The gland squeezes graphite packing round a sliding 24 mm stem with 8.5 kN. Heights are from the top of the new packing. The rings fill a 36 mm bore whose mouth is 12.5 mm up, widened over its last 2 mm. Two M10 eyebolts, 42.5 mm each side of the stem, pull it down; they are threaded from 24 to 60 mm, and each takes a 2 mm washer and an 8.4 mm nut. As the packing wears, the gland must be able to follow it down by 16 mm. For repacking it lifts 50 mm, under a boss at 92 mm, and it enters from the side between arms 56 mm apart. It must never rub the stem. It works outdoors beside hot, wet lines, and 1,500 are needed a year.

A sleeve under a two-eared flange is mostly air in a bar or plate, so it is investment cast in 304. Sleeve and bore are then turned in one chucking.

The sleeve is 35.8 mm across, so the box guides it with 0.1 mm a side. It is 29 mm long, which leaves 16.5 mm under the flange for wear. The bore is 25 mm for the first 6 mm, to hold the packing in, and 27.5 mm above. The box lets the gland tilt by about 1.1°, which moves its top 0.7 mm sideways; a 25 mm bore all the way up would touch the stem there.

The flange is 12.5 mm thick. Each ear takes 4.25 kN at 24.5 mm from the sleeve's edge, where it is 34.5 mm wide: about 116 MPa, against 205 MPa. The whole is 41.5 mm high, so it lifts 50 mm with 0.5 mm to spare. It is 42 mm wide, to pass the arms.

CAD program (OpenSCAD, mm):

```openscad
// Gland.

$fn = 96;

eps = 0.01;

BREAK = 0.5;
PIN_Y = 42.5;
GLAND_D = 35.8;
GLAND_L = 29;
GLAND_W = 42;
GLAND_T = 12.5;
GLAND_EAR_R = 11;
GLAND_HOLE = 11;
GLAND_MOUTH = 28.5;
// the box guides the gland and keeps it off the stem
GLAND_BORE = 25;
GLAND_LAND = 6;
GLAND_RELIEF = 27.5;
FLANGE_FILLET = 1;
NECK_FILLET = 0.8;

// The bore: a short land on the packing, and the relief above it
module gland_core(top) {
    land = GLAND_BORE / 2;
    relief = GLAND_RELIEF / 2;
    rotate_extrude()
        polygon([
            [0, -eps], [land, -eps], [land, GLAND_LAND],
            [relief, GLAND_LAND + 2 * (relief - land)],
            [relief, top + eps], [0, top + eps]
        ]);
}

// A disc with both rims rounded by f
module rounded_disc(r, h, f) {
    rotate_extrude()
        polygon([
            [0, 0],
            for (a = [-90:7.5:0]) [r - f + f * cos(a), f + f * sin(a)],
            for (a = [0:7.5:90]) [r - f + f * cos(a), h - f + f * sin(a)],
            [0, h]
        ]);
}

// The sleeve, chamfered at its foot and filleted into the flange
module sleeve() {
    r = GLAND_D / 2;
    f = NECK_FILLET;
    rotate_extrude()
        polygon([
            [0, 0], [r - BREAK, 0], [r, BREAK],
            for (a = [180:-7.5:90]) [r + f + f * cos(a), GLAND_L - f + f * sin(a)],
            [r + f, GLAND_L + 1], [0, GLAND_L + 1]
        ]);
}

// The sleeve under its two-eared flange.
module gland_casting() {
    difference() {
        union() {
            translate([0, 0, GLAND_L])
                hull() {
                    rounded_disc(GLAND_W / 2, GLAND_T, FLANGE_FILLET);
                    for (y = [-PIN_Y, PIN_Y])
                        translate([0, y, 0])
                            rounded_disc(GLAND_EAR_R, GLAND_T, FLANGE_FILLET);
                }
            sleeve();
        }
        gland_core(GLAND_L + GLAND_T);
    }
}

difference() {
    gland_casting();
    // 90 degree countersink at the mouth
    translate([0, 0, GLAND_L + GLAND_T - GLAND_MOUTH / 2])
        cylinder(h = GLAND_MOUTH / 2 + eps, r1 = 0, r2 = GLAND_MOUTH / 2 + eps);
    for (y = [-PIN_Y, PIN_Y])
        translate([0, y, GLAND_L - 1])
            cylinder(h = GLAND_T + 2, d = GLAND_HOLE);
}
```
